Two of these pins, one on each side, carry a clamp's swinging link on its body. Distances are from the clamp's mid-plane, along the pin.
- Body: a 7 mm reamed hole through a wall from 5.8 to 11 mm. The pin must stay fixed in it.
- A plunger of 5.475 mm radius slides past the inner end and must not be touched.
- Link: a bar from 11.3 to 14.3 mm with an 8 mm reamed hole. It swings about 30° and must stay free, but not come off.
- Load: 665 N across the pin, from the link, in either direction.
- Access is from outside only.
- Greased pivot, washed daily.
- 40,000 a year.

With the plunger running past its end, the pin can be held only in the wall, so it is pressed in from outside. At 40,000 a year, cold heading from 304 wire suits it: a head and two steps.

The seat takes the whole 5.2 mm of wall, less a 0.3 mm lead-in, and has a straight knurl rolled on it to grip the 7 mm hole. Its end stays 0.3 mm from the plunger.

The journal is 7.92 mm, for 0.08 mm play in the link. It is 3.5 mm long against a 3 mm bar, and its shoulder meets the body's face, so pressing home cannot pinch the link. The head is 9.5 mm across and 2 mm high, with a rounded rim.

At the body's face the load acts 1.8 mm out: 665 × 1.8 / (π × 7³ / 32) = 36 MPa in bending. The wall's edge is loaded harder than the pin.

CAD program (OpenSCAD, mm):

```openscad
// Front pin. z = 0 is the underside of its head, 14.5 mm from the clamp's mid-plane; +z points outward.

$fn = 96;

PLATE = 3;
BLOCK = 22;
POCKET_D = 11.6;
SEAT_HOLE = 7;
FRONT_HOLE = 8;
PIN_PLAY = 0.08;  // in a pivot
SIDE_PLAY = 0.3;  // beside the body
HEAD_PLAY = 0.2;  // under the front pins' heads
SEAT_LENGTH = (BLOCK - POCKET_D) / 2;  // the front pin's seat takes the whole wall of the body
LEAD_IN = 0.3;
SEAT_D = SEAT_HOLE + 0.05;  // a straight knurl, 7.2 over its crests, drawn plain
PIN_HEAD_D = 9.5;
HEAD_HEIGHT = 2;
HEAD_R = 0.8;
LINK_Y = BLOCK / 2 + SIDE_PLAY;  // the link's inner faces
RIVET_Y = LINK_Y + PLATE;
PIN_Y = RIVET_Y + HEAD_PLAY;
PIVOT_D = FRONT_HOLE - PIN_PLAY;
PIVOT_LENGTH = PIN_Y - BLOCK / 2;

module pin_profile() {
    end = -PIVOT_LENGTH - SEAT_LENGTH;
    steps = $fn / 4;
    polygon(concat(
        [
            [0, end],
            [SEAT_D / 2 - LEAD_IN, end],
            [SEAT_D / 2, end + LEAD_IN],
            [SEAT_D / 2, -PIVOT_LENGTH],
            [PIVOT_D / 2, -PIVOT_LENGTH],
            [PIVOT_D / 2, 0],
            [PIN_HEAD_D / 2, 0]
        ],
        // the head's rounded rim
        [for (i = [0 : steps])
            let (a = 90 * i / steps)
            [PIN_HEAD_D / 2 - HEAD_R + HEAD_R * cos(a),
             HEAD_HEIGHT - HEAD_R + HEAD_R * sin(a)]],
        [[0, HEAD_HEIGHT]]
    ));
}

rotate_extrude() pin_profile();
```
